On its left side our drone stands on two feet, well apart, with the middle off the floor. You have the front one, which also caps the arm's end. Datum: craft centre on the floor, x right, y forward, z up.

The arm points 45 degrees forward and left, 15 mm wide, z 76.5 to 102.5, ending 124 mm out. It carries a 32 mm motor pod at (-95, 95), z 93.5 to 106.5. The pod's 2 mm floor has four 3.4 mm holes on a 16 mm circle, under M3 threads in the motor, and three 6.5 mm air vents. The two inner holes already hold motor screws, whose heads stand 1.65 mm below the floor. The arm's sides have pilots for 2.2 mm screws, 112.5 mm out at z 86. Guard struts, 7 mm wide, z 94 to 103 with tongues to z 90.5, start 17.5 mm from the pod's axis, 45 degrees either side of the arm. An M2 screw crosses each strut 20.6 mm from that axis, at z 98.5.

The rear leg joins at (-89.5, 0, 17) on a 3 x 12 mm pin. One foot may take 20 N. 100 a year.

Standing well forward while joining the rear leg above the floor sets the line of the skid. The leg drops from the arm, knees forward to y 94, turns into a flat foot from y 81 back to y 34, then climbs to the joint at z 17. The bridge's underside is about 13 mm off the floor.

The rod is 7.1 mm round. If 20 N lands on the foot's inner end and the bridge carries nothing, the bend at the leg sees 20 x 60 = 1,200 N mm, or 34 MPa. PA12 stands about 45 MPa, so this needs a drop test. I sinter the part on its side to keep the skid along the layers, and 100 a year pays for no mould.

At the top a cup fits round arm and pod with 0.2 mm of play, and 0.35 mm under the arm. It has a slot for each guard strut and a hollow that takes the motor's air. Two M3 screws, up through the pod's outer holes into the motor, and two side screws hold it.

The part in FreeCAD (millimetres):

```python
"""Left nose leg."""

import math
import FreeCAD as App
import Part
from FreeCAD import Vector

MOTOR_XY = 95                                   # motor axes on a 190 square
ARM_R = math.hypot(MOTOR_XY, MOTOR_XY)
MOTOR_Z = 95.5                                  # seat of the motors
MOTOR_H = 16.5
MOTOR_PCD, MOTOR_HOLES = 16, (45, -45, 135, -135)   # 16 x 16 M3 motor base; the first two lie outboard
WALL, PLAY, SLIDE, LEAD_IN = 1.5, 0.2, 0.35, 0.4    # room on each side of a fixed and of a sliding fit
ARM_UNDER = 76.5
ARM_TOP = 102.5
ARM_HALF, ARM_END = 7.5, 124                    # half width and end of an arm in plan
POD_D = 32
POD_FLOOR = 2
VENTS = (-90, 0, 90)
VENT_R = 10.8
VENT_D = 6.5
LEG_D, LEG_XY, SKID_X = 7, 84, 90.5
LOOP = (((LEG_XY, LEG_XY, 70), (LEG_XY, LEG_XY, 49), (88, 94, 31), (SKID_X, 94, LEG_D / 2), (SKID_X, 30, LEG_D / 2), (89.5, 13, 17), (89.5, 0, 17)), (14, 16, 13, 12, 10))
DOWEL_L = 12
DOWEL_HOLE = 3.3
COLLAR_AT, COLLAR_HALF, MOUNT_TOP = 107, 9.2, 104
MOUNT = ((75, 7.4, -15.5, 7.6), (76.5, 8.7, -14, 9.2), (79, 9.2, -10.5, 10.3), (83, 9.2, -5.8, 12.4), (89, 9.2, -1.4, 15.8), (93, COLLAR_HALF, 0, 17.6))
FLARE = ((66, 3.5, 3.5), (70, 3.9, 3.7), (73, 5.4, 4.8), (75.5, 8.2, 7))   # z, half length, half width
COLLAR_SCREW_AT, COLLAR_SCREW_Z = 112.5, 86
MOUNT_SEAT = 3
PLENUM = ((84, -5, 9.6), (90.5, -0.8, 14.2))    # hollow under a motor: z, centre, radius
SOCKET_END, SOCKET_W, SOCKET_Z, GUARD_SCREW_R = 23.5, 11, 90.5, 20.6
HEEL_L, HEEL_PLAY = 3, 0.15                     # a strut's tenon in the floor of its socket
STRUT_W = 7
STRUT_ROOT = 17.5
STRUT_UNDER = 94
STRUT_TOP = 103
GUARD_SCREW_Z = (STRUT_UNDER + STRUT_TOP) / 2
M2_FREE = 2.4
KEY_HOLE = 3
M3_FREE = 3.4
ST_FREE = 2.5
HEAD_ROOM = 4.8
FAR = 400


def on_arm(along, across=0, heading=45):
    """The point so far along an arm and so far to its left."""
    a = math.radians(heading)
    return along * math.cos(a) - across * math.sin(a), along * math.sin(a) + across * math.cos(a)


def block(x0, x1, y0, y1, z0, z1):
    return Part.makeBox(x1 - x0, y1 - y0, z1 - z0, Vector(x0, y0, z0))


def rod(d, start, way, length):
    return Part.makeCylinder(d / 2, length, Vector(*start), Vector(*way))


def bores(radius, depth, top, along, headings):
    """Upright bores about the motor axis, from the top down."""
    return [Part.makeCylinder(radius, depth, Vector(*on_arm(along, 0, a), top - depth)) for a in headings]


def lead_in(d, mouth, way):
    """The chamfer at the mouth of a bore that runs that way."""
    return Part.makeCone(d / 2 + LEAD_IN, d / 2 - LEAD_IN, 2 * LEAD_IN, Vector(*mouth), Vector(*way))


def mount_section(z, half, centre, radius):
    """A teardrop from the collar on the arm to a round end under the motor."""
    back = COLLAR_AT - ARM_R
    lean = math.pi - math.atan(half / (centre - back)) - math.acos(radius / math.hypot(centre - back, half))
    u, v = centre + radius * math.cos(lean), radius * math.sin(lean)
    sides = Part.makePolygon([Vector(u, v, z), Vector(back, half, z), Vector(back, -half, z), Vector(u, -v, z)])
    end = Part.Arc(Vector(u, -v, z), Vector(centre + radius, 0, z), Vector(u, v, z)).toShape()
    return Part.Wire([*sides.Edges, end])


def mount():
    """The cup round an arm's end, about the motor axis, with x outward along the arm."""
    back, leg, slot = COLLAR_AT - ARM_R, math.hypot(LEG_XY, LEG_XY) - ARM_R, STRUT_W / 2 + HEEL_PLAY
    socket = block(POD_D / 2 - 3, SOCKET_END, -SOCKET_W / 2, SOCKET_W / 2, SOCKET_Z, STRUT_TOP)    # takes a strut of the guard
    socket = socket.makeFillet(2, [e for e in socket.Edges
                                   if e.BoundBox.XMin > SOCKET_END - 0.01 and abs(e.CenterOfMass.y) < 0.01])

    cup = Part.makeLoft([mount_section(*row) for row in MOUNT], True, False, False, 8)
    cup = cup.fuse(Part.Face(mount_section(*MOUNT[-1])).extrude(Vector(0, 0, MOUNT_TOP - MOUNT[-1][0])))
    # the collar drops to the top of the arm
    drop = [(back - 1, ARM_TOP - 1), (back + 8, ARM_TOP - 0.5), (back + 13, MOUNT_TOP + 0.5), (back - 1, MOUNT_TOP + 0.5)]
    outline = Part.makePolygon([Vector(x, -POD_D, z) for x, z in drop + drop[:1]])
    cup = cup.cut(Part.Face(outline).extrude(Vector(0, 2 * POD_D, 0)))
    flare = [Part.Wire([Part.Ellipse(Vector(leg, 0, z), length, width).toShape()]) for z, length, width in FLARE]
    cup = cup.fuse(Part.makeLoft(flare, True, False, False, 8))

    strut_room = [
        block(STRUT_ROOT - HEEL_PLAY, FAR, -slot, slot, STRUT_UNDER, FAR),
        block(STRUT_ROOT - HEEL_PLAY, STRUT_ROOT + HEEL_L + HEEL_PLAY, -slot, slot, SOCKET_Z - 1, FAR),
        rod(M2_FREE, (GUARD_SCREW_R, -SOCKET_W / 2, GUARD_SCREW_Z), (0, 1, 0), SOCKET_W),
    ]
    for turn in (-45, 45):
        cup = cup.fuse(socket.rotated(Vector(0, 0, 0), Vector(0, 0, 1), turn))
        for tool in strut_room:
            cup = cup.cut(tool.rotated(Vector(0, 0, 0), Vector(0, 0, 1), turn))

    # Room for the arm and its pod
    floor = MOTOR_Z - POD_FLOOR
    cup = cup.cut([Part.makeCylinder(POD_D / 2 + PLAY, MOTOR_H, Vector(0, 0, floor))])
    cup = cup.cut([lead_in(POD_D + 2 * PLAY, (0, 0, MOUNT_TOP), (0, 0, -1))])
    arm_end = ARM_END + PLAY - ARM_R
    arm = block(arm_end - 40, arm_end, -ARM_HALF - PLAY, ARM_HALF + PLAY, ARM_UNDER - SLIDE, ARM_UNDER - SLIDE + 30)
    cup = cup.cut([arm.makeFillet(5.5, [e for e in arm.Edges if e.BoundBox.ZLength > 29])])
    cup = cup.cut(bores(3.3, 5, floor, MOTOR_PCD / 2, MOTOR_HOLES[2:]))     # the inner motor screws back out into these, turned through the key holes
    cup = cup.cut(bores(KEY_HOLE / 2, 20, floor, MOTOR_PCD / 2, MOTOR_HOLES[2:]))
    cup = cup.cut(bores(M3_FREE / 2, MOUNT_SEAT, floor, MOTOR_PCD / 2, MOTOR_HOLES[:2]))
    cup = cup.cut(bores(3.5, 15, floor - MOUNT_SEAT, MOTOR_PCD / 2, MOTOR_HOLES[:2]))
    # The motor's cooling air passes down through the vents into a hollow, and leaves by the screws' wells
    rings = []
    for z, centre, radius in PLENUM:
        middle = Vector(centre, 0, z)
        rings.append(Part.Wire([Part.makeCircle(radius, middle).rotated(middle, Vector(0, 0, 1), 180)]))
    hollow = Part.makeLoft(rings, True, False, False, 8)
    hollow = hollow.common([block(ARM_END + PLAY + WALL - ARM_R, POD_D, -POD_D, POD_D, PLENUM[0][0] - 1, PLENUM[-1][0] + 1)])
    cup = cup.cut(hollow.Solids)
    cup = cup.cut(bores(VENT_D / 2, MOUNT_SEAT + 0.2, floor, VENT_R, VENTS))
    for s in (-1, 1):
        cup = cup.cut([rod(ST_FREE, (COLLAR_SCREW_AT - ARM_R, 0, COLLAR_SCREW_Z), (0, s, 0), POD_D)])
        cup = cup.cut([rod(HEAD_ROOM, (COLLAR_SCREW_AT - ARM_R, s * COLLAR_HALF, COLLAR_SCREW_Z), (0, s, 0), POD_D)])
    return cup.Solids[0]


def bent_line(corners, radii):
    """Straights between the corners, joined by arcs."""
    points, edges = [Vector(*p) for p in corners], []
    here = points[0]
    for before, corner, after, radius in zip(points, points[1:], points[2:], radii):
        a, b = (before - corner).normalize(), (after - corner).normalize()
        half = a.getAngle(b) / 2
        reach = radius * math.cos(half) / math.sin(half)
        crest = corner + (a + b).normalize() * (radius / math.sin(half) - radius)
        edges += [Part.LineSegment(here, corner + a * reach).toShape(),
                  Part.Arc(corner + a * reach, crest, corner + b * reach).toShape()]
        here = corner + b * reach
    return Part.Wire([*edges, Part.LineSegment(here, points[-1]).toShape()])


def leg(shape):
    """A mount with its half of a skid, as it stands at the right of the nose."""
    corners, radii = shape
    profile = Part.Wire([Part.makeCircle(LEG_D / 2 + 0.05, Vector(*corners[0]))])
    half = bent_line(corners, radii).makePipeShell([profile], True, False)
    place = App.Placement(Vector(MOTOR_XY, MOTOR_XY, 0), App.Rotation(Vector(0, 0, 1), 45))
    half = half.fuse([mount().transformed(place.toMatrix())])
    half = half.cut([rod(DOWEL_HOLE, corners[-1], (0, 1, 0), DOWEL_L / 2 + 0.5)])
    half = half.cut([lead_in(DOWEL_HOLE, corners[-1], (0, 1, 0))])
    return half.removeSplitter()


result = leg(LOOP).mirror(Vector(0, 0, 0), Vector(1, 0, 0))
Part.show(result)
```
